Plate between motor and gears in a servo. Datum: centre of its underside, z up; all axes on y = 0.
- Case recess: 38.6 x 18.2 mm, R1.7, 1.4 deep. M2 screws at x ±17.6, y ±7.4. The gear cover locates on the plate's edge, and its four posts land on the plate round these screws, at z 3.8.
- Motor below, x -10.5: pilot 6 x 0.8 mm, M1.6 screws at y ±6.25, pinion 3.5 mm across up to z 3.7.
- Angle sensor below, x 10.2: 11 mm square, 4.5 high, collar 5 x 0.8 mm, 3 mm shaft rising through; clamp screw at x 2.6.
- Output bearing, x 10.2: bore 6, z 5.1 to 8.6, up to 440 N sideways.
- Long pin's bush, x -1.2: 5 mm across, z 0.4 to 2.8, 200 N.
- Short pin's bush, x -10.5: 3 mm across, z 5.7 to 7.6.
- First wheel: 16.2 mm across on x -1.2, z 2.8 to 3.6, slid in sideways to meet the motor pinion.
- A gear's hollow hub, bore 8, turns round x -10.5 above z 4.3.
- Damp, greasy; 10,000 yearly.

One piece has to hold three axes true, so I mould it in PA6-GF30 and then mill the edge, the bearing's journal and both bush seats in one holding, and the motor's pilot seat from below. That sets the gear centres better than moulding can.

The floor is 2.6 mm thick. Over the motor pinion stands a 7.2 mm tower with a 4.2 mm tunnel, and a window lets the first wheel in. It clears the hollow hub by 0.4 mm and carries the short pin's bush on top.

The output boss is 7.6 mm across at its foot. A flat 3.1 mm from its axis lets the first wheel pass with 0.2 mm to spare. At 440 N the foot sees nominally 440 x 4.25 / 41 = 46 MPa. The flat raises that. A 1 mm fillet blends the round part of the foot, and a stall test must prove it.

Below, a walled pocket 11.1 mm square holds the sensor. Its screw boss ends 0.1 mm short, so that the screw clamps. Small ribs centre the plate in the case.

CAD program (build123d, mm):

```python
"""Deck. With stock on the diameter and smaller holes, it is the moulding before it is milled."""

from typing import NamedTuple
from build123d import *

class Bearing(NamedTuple):
    bore: float
    d: float
    width: float
    inner_ring_d: float
    outer_ring_bore: float
    ball_d: float
    balls: int

    @property
    def track_r(self):
        return (self.bore + self.d) / 4


WIDTH = 20.4
SCREW_X, SCREW_Y = 17.6, 7.4
CORNERS = [(sx * SCREW_X, sy * SCREW_Y) for sx in (-1, 1) for sy in (-1, 1)]
OUTPUT_X, OUTPUT_CENTRES, PIN_CENTRES = 10.2, 11.4, 9.3
LONG_PIN_X = OUTPUT_X - OUTPUT_CENTRES
MOTOR_X = LONG_PIN_X - PIN_CENTRES  # the short pin stands right above the motor
DRAFT = 1
SIDE_DRAFT = 0.5
BREAK = 0.1
BEVEL = 0.2
LEAD_IN = 0.3
PRESS = 0.03
PILOT_PLAY = 0.01
PUSH_FIT = 0.005
PLAY = 0.1
COVER_H = 5.2
CASE_H = 17.5
RIM_Z = COVER_H + CASE_H
UPPER_RECESS_R = 1.7
RECESS_H = 1.4
CRUSH_D, CRUSH_X, CRUSH_Y = 1, 14, 5  # ribs that centre and hold the deck in the case
DECK_Z = RIM_Z - RECESS_H
DECK_R = 1.6
DECK_T = 2.6
PAD_TOP = 3.8
SCREW_HOLE_D = 2.2
MOTOR_PAD_X, OUTPUT_PAD_X, PAD_SLOPE, PAD_Y, MOTOR_BAY_R, OUTPUT_BAY_R = -13.4, 14.2, 12, 3.9, 8.5, 8
WELL_D, WELL_FLOOR, BOSS_D, BOSS_BLEND = 16.5, 2.3, 7.6, 1
BOSS_FLAT, JOURNAL_L, BUSH_RING_D, BUSH_FLOOR = 3.1, 2.8, 7.6, 0.4
MOTOR_SCREW_Y, MOTOR_SEAT_D, MOTOR_SEAT_Z, MOTOR_HOLE_D = 6.25, 3.4, 1.2, 1.8
TOWER_D, TOWER_H, TOWER_FLAT, TURRET_D = 7.2, 5, 2.7, 5.1
TUNNEL_D, TUNNEL_H, WINDOW_X, WINDOW_L, WINDOW_W = 4.2, 4.1, 0.9, 2, 7.6
POT_DROP, POT_WALL, POT_WALL_H = 0.9, 1.1, 3.9  # a pad takes the potentiometer's pilot, and the boss keeps its full floor
POT_SCREW_OFFSET, POT_BOSS_D, POT_PILOT_D, POT_PILOT_L = 7.6, 4.6, 1.7, 5.5
POT_SCREW_X, POT_BOSS_H = OUTPUT_X - POT_SCREW_OFFSET, 5.3  # the boss ends short, so that the screw clamps
BUSH_D = 5
SHORT_BUSH_D = 3
SHORT_BUSH_L = 1.9
NOSE_L = 0.5
LONG_PIN_Z = DECK_Z + BUSH_FLOOR
SECOND_Z = 25.6
HAT_H = 5.4
HAT_ROOF = 1.5
THRUST_GAP = 0.1
SECOND_STUB_L = HAT_ROOF + THRUST_GAP
SECOND_PINION_Z = SECOND_Z + HAT_H - SECOND_STUB_L
TURRET_TOP = SECOND_PINION_Z - NOSE_L - DECK_Z
SHORT_PIN_Z = DECK_Z + TURRET_TOP - SHORT_BUSH_L
OUTPUT_Z = 27.6
LOWER_BEARING = Bearing(6, 13, 3.5, 8, 11, 2, 9)  # 618/6, which takes four fifths of the tooth force
LOWER_SEAT_TOP = 2.3
DECK_JOURNAL_D = LOWER_BEARING.bore + PUSH_FIT
LOWER_BEARING_Z = OUTPUT_Z + LOWER_SEAT_TOP - LOWER_BEARING.width
MOTOR_PILOT_D = 6
MOTOR_PILOT_H = 0.8
POT_SIDE = 11
POT_R = 1
POT_H = 4.5
POT_BUSH_D = 5
POT_SHAFT_D = 3
ON_FLOOR = (Align.CENTER, Align.CENTER, Align.MIN)
HANGING = (Align.CENTER, Align.CENTER, Align.MAX)


def rim(radius, z=0):
    """The outline that runs round the four case screws at that distance."""
    with BuildSketch(Plane.XY.offset(z)) as outline:
        RectangleRounded(2 * (SCREW_X + radius), 2 * (SCREW_Y + radius), radius)
    return outline.sketch


def crush_ribs(recess_r, height, tip_h):
    """Eight ribs, a little proud of that recess of the case, which stand on z = 0 and taper to their tips."""
    rib_r = recess_r + PLAY / 2 - CRUSH_D / 2
    with BuildPart() as ribs:
        for x, y in ((CRUSH_X, SCREW_Y + rib_r), (SCREW_X + rib_r, CRUSH_Y)):
            with GridLocations(2 * x, 2 * y, 2, 2):
                Cylinder(CRUSH_D / 2, height - tip_h, align=ON_FLOOR)
                with Locations((0, 0, height - tip_h)):
                    Cone(CRUSH_D / 2, BREAK, tip_h, align=ON_FLOOR)
    return ribs.part


def deck_window():
    """The opening in the tower through which the first wheel meets the motor pinion."""
    with BuildSketch() as window:
        with Locations((MOTOR_X + WINDOW_X, 0)):
            Rectangle(WINDOW_L, WINDOW_W, align=(Align.MIN, Align.CENTER))
    return window.sketch


def inverted(x, y, z):
    return Location((x, y, z), (180, 0, 0))


stock = 0
screw_hole_d = SCREW_HOLE_D

boss_top, edge_r, bevel = LOWER_BEARING_Z - DECK_Z, DECK_R + stock / 2, BEVEL + stock / 2
with BuildPart() as deck:
    extrude(rim(DECK_R, RECESS_H), -RECESS_H, taper=SIDE_DRAFT)
    chamfer(deck.faces().sort_by(Axis.Z)[0].edges(), BEVEL)
    with Locations(inverted(0, 0, RECESS_H)):
        add(crush_ribs(UPPER_RECESS_R, RECESS_H, RECESS_H / 2))
    # Above the case its edge is the top cover's pilot
    extrude(rim(edge_r, RECESS_H), PAD_TOP - RECESS_H)
    chamfer(deck.faces().sort_by(Axis.Z)[-1].edges(), bevel)
    # The gear bay leaves two corner pads at the motor end and a curved wall at the output end; its floor has a bevelled edge
    with BuildSketch(Plane.XY.offset(DECK_T - bevel)):
        Rectangle(-MOTOR_PAD_X, WIDTH, align=(Align.MAX, Align.CENTER))
    extrude(amount=PAD_TOP, taper=-PAD_SLOPE, mode=Mode.SUBTRACT)
    with BuildSketch(Plane.XY.offset(DECK_T - bevel)):
        Rectangle(OUTPUT_PAD_X, WIDTH, align=(Align.MIN, Align.CENTER))
        with Locations((MOTOR_X, 0)):
            Circle(MOTOR_BAY_R)
            Rectangle(WIDTH, 2 * PAD_Y)
        with Locations((OUTPUT_X, 0)):
            Circle(OUTPUT_BAY_R)
    extrude(amount=PAD_TOP, taper=-DRAFT, mode=Mode.SUBTRACT)
    extrude(rim(edge_r, DECK_T - bevel), bevel, taper=45)
    # Boss for the lower bearing, with a flat that lets the first wheel slide in
    with BuildSketch(Plane.XY.offset(DECK_T)):
        with Locations((OUTPUT_X, 0)):
            Circle(BOSS_D / 2)
    extrude(amount=boss_top - DECK_T, taper=DRAFT)
    fillet(deck.edges(Select.LAST).sort_by(Axis.Z)[0], BOSS_BLEND)
    with Locations((OUTPUT_X, 0, boss_top)):
        Cylinder((DECK_JOURNAL_D + stock) / 2, JOURNAL_L, align=ON_FLOOR)
    chamfer(deck.faces().sort_by(Axis.Z)[-1].edges(), LEAD_IN + stock / 2)
    with BuildSketch(Plane.XY.offset(DECK_T)):
        with Locations((OUTPUT_X - BOSS_FLAT, 0)):
            Rectangle(BOSS_FLAT, BOSS_D, align=(Align.MAX, Align.CENTER))
    extrude(amount=boss_top + JOURNAL_L, taper=-SIDE_DRAFT, mode=Mode.SUBTRACT)
    # Well under the first wheel, round the long pin's bush
    with BuildSketch(Plane.XY.offset(WELL_FLOOR)):
        with Locations((LONG_PIN_X, 0)):
            Circle(WELL_D / 2)
            Circle(BUSH_RING_D / 2, mode=Mode.SUBTRACT)
    extrude(amount=DECK_T - WELL_FLOOR, mode=Mode.SUBTRACT)
    # Tower that bridges the motor pinion and carries the short pin
    with BuildSketch(Plane.XY.offset(WELL_FLOOR)):
        with Locations((MOTOR_X, 0)):
            Circle(TOWER_D / 2)
        split(bisect_by=Plane.YZ.offset(MOTOR_X + TOWER_FLAT), keep=Keep.BOTTOM)
    extrude(amount=TOWER_H - WELL_FLOOR, taper=DRAFT)
    with BuildSketch(Plane.XY.offset(TOWER_H)):
        with Locations((MOTOR_X, 0)):
            Circle(TURRET_D / 2)
    extrude(amount=TURRET_TOP - TOWER_H, taper=DRAFT)
    # Underside: potentiometer pocket with its screw boss
    with BuildSketch():
        with Locations((OUTPUT_X, 0)):
            RectangleRounded(POT_SIDE + 2 * POT_WALL, POT_SIDE + 2 * POT_WALL, POT_R + POT_WALL)
    extrude(amount=-POT_WALL_H, taper=DRAFT)
    with BuildSketch():
        with Locations((POT_SCREW_X, 0)):
            Circle(POT_BOSS_D / 2)
    extrude(amount=-POT_BOSS_H, taper=DRAFT)
    with BuildSketch(Plane.XY.offset(-POT_DROP)):
        with Locations((OUTPUT_X, 0)):
            RectangleRounded(POT_SIDE + PLAY, POT_SIDE + PLAY, POT_R)
    extrude(amount=-POT_H, taper=-DRAFT, mode=Mode.SUBTRACT)
    with Locations(*CORNERS):
        Cylinder(screw_hole_d / 2, PAD_TOP, align=ON_FLOOR, mode=Mode.SUBTRACT)
    with Locations((POT_SCREW_X, 0, -POT_DROP - POT_H)):
        Cylinder(POT_PILOT_D / 2, POT_PILOT_L, align=ON_FLOOR, mode=Mode.SUBTRACT)
    with Locations((OUTPUT_X, 0)):
        Cylinder((POT_BUSH_D + PLAY) / 2, POT_DROP, align=HANGING, mode=Mode.SUBTRACT)
        Cone(POT_SHAFT_D / 2 + LEAD_IN, POT_SHAFT_D / 2 + BEVEL, boss_top + JOURNAL_L, align=ON_FLOOR, mode=Mode.SUBTRACT)
    # Blind seats for the bushes; each pin stands on its seat's floor
    for x, bush_d, floor in ((LONG_PIN_X, BUSH_D, LONG_PIN_Z), (MOTOR_X, SHORT_BUSH_D, SHORT_PIN_Z)):
        with Locations((x, 0, floor - DECK_Z + 2 * stock)):
            Cylinder((bush_d - PRESS - stock) / 2, TURRET_TOP, align=ON_FLOOR, mode=Mode.SUBTRACT)
    with Locations((MOTOR_X, 0)):
        Cylinder((MOTOR_PILOT_D + PILOT_PLAY - stock) / 2, MOTOR_PILOT_H + PLAY, align=ON_FLOOR, mode=Mode.SUBTRACT)
        Cone(TUNNEL_D / 2, TUNNEL_D / 2 - PLAY, TUNNEL_H, align=ON_FLOOR, mode=Mode.SUBTRACT)
        with GridLocations(0, 2 * MOTOR_SCREW_Y, 1, 2):
            Cylinder(MOTOR_HOLE_D / 2, DECK_T, align=ON_FLOOR, mode=Mode.SUBTRACT)
            with Locations((0, 0, MOTOR_SEAT_Z)):
                Cylinder(MOTOR_SEAT_D / 2, DECK_T, align=ON_FLOOR, mode=Mode.SUBTRACT)
    extrude(deck_window(), TUNNEL_H, taper=DRAFT, mode=Mode.SUBTRACT)

result = deck.part
```
